Two of these brackets, 40,000 a year, hold a 1.15 kg power strip in a 19-inch rack. Measure x outward from the housing's end face, y rearward from the housing's front, z from mid-height.

The housing is 58.5 mm deep and 43.4 mm high. M3 nuts behind its end face lie at y/z 34/0, 49/-7.5, 41.5/15, 19/7.5 and 26.5/-15; the right end has the same pattern upside down. The rack's M6 holes are at x 13.05, z 0 and ±15.875, with columns varying by 1.6 mm. The bracket may reach x 21.8 and be 43.65 mm high; between the posts only 5.5 mm is free beside the housing.

Normally its rack face is level with the housing's back. Users must be able to refit it so that the housing sits further back or hangs under a shelf. One bracket may take a 150 N push alone.

The nuts lie in quarter turns round the one at y 34, so two screws, there and at y 49, let the ear be refitted in four directions. Turned by a quarter, its flange's bearing face stands 24.5 mm from the middle screw, 2.8 mm above the housing's top.

It is steel DC01, 2 mm thick, from a progressive die, then powder coated. The countersinks go from 6.8 to 4.2 mm and are 1.3 mm deep, so 2 mm leaves a 0.7 mm land and the heads sit almost flush in the narrow gap beside the post. The rear screw's countersink ends 2.6 mm before the bend.

Three slots, 10 x 7 mm, give an M6 screw 2 mm each way across the rack, more than the columns vary. They lie evenly about mid-height, so the same ear, turned over, fits the right end. At 150 N and a 12 mm lever the bend sees 62 MPa.

The part in CadQuery (millimetres):

```python
"""Ear. As on the left; x = 0 lies on the housing's end face, and outward is -x."""

import cadquery as cq

WIDTH, DEPTH, HEIGHT = 439, 58.5, 43.4
RACK_W, RACK_HOLES, RACK_PITCH, RACK_SLOT = 482.6, 465.1, 15.875, (10, 7)
EAR_T, EAR_BEND_R, EAR_LEG = 2, 1.5, 43  # the right ear is the left one turned over
EAR_CORNER, EAR_LEG_CORNER = 3, 1.5
EAR_SCREWS = [(34, 0), (49, -7.5)]  # y, and z from mid-height; the rear one keeps clear of the bend
EAR_HOLE, EAR_SINK = 4.2, 6.8

ear = (
    cq.Workplane("XY")
    .moveTo(0, DEPTH - EAR_LEG)
    .lineTo(0, DEPTH)
    .lineTo((WIDTH - RACK_W) / 2, DEPTH)
    .lineTo((WIDTH - RACK_W) / 2, DEPTH - EAR_T)
    .lineTo(-EAR_T, DEPTH - EAR_T)
    .lineTo(-EAR_T, DEPTH - EAR_LEG)
    .close()
    .extrude(HEIGHT / 2, both=True)
)

# The bend, outside and inside
ear = ear.edges(cq.selectors.NearestToPointSelector((0, DEPTH, 0))).fillet(EAR_BEND_R + EAR_T)
ear = ear.edges(cq.selectors.NearestToPointSelector((-EAR_T, DEPTH - EAR_T, 0))).fillet(EAR_BEND_R)

# The corners of the flange and of the leg
ear = ear.edges("|Y").edges("<X").fillet(EAR_CORNER)
ear = ear.edges("|X").edges("<Y").fillet(EAR_LEG_CORNER)

rack_slots = (
    cq.Workplane("XZ", origin=((WIDTH - RACK_HOLES) / 2, DEPTH, 0))
    .rarray(1, RACK_PITCH, 1, 3)
    .slot2D(*RACK_SLOT)
    .extrude(EAR_T)
)
ear = ear.cut(rack_slots)

ear = (
    ear.copyWorkplane(cq.Workplane("ZY", origin=(-EAR_T, 0, 0)))
    .pushPoints([(z, y) for y, z in EAR_SCREWS])
    .cskHole(EAR_HOLE, EAR_SINK, 90)
)

result = ear
```
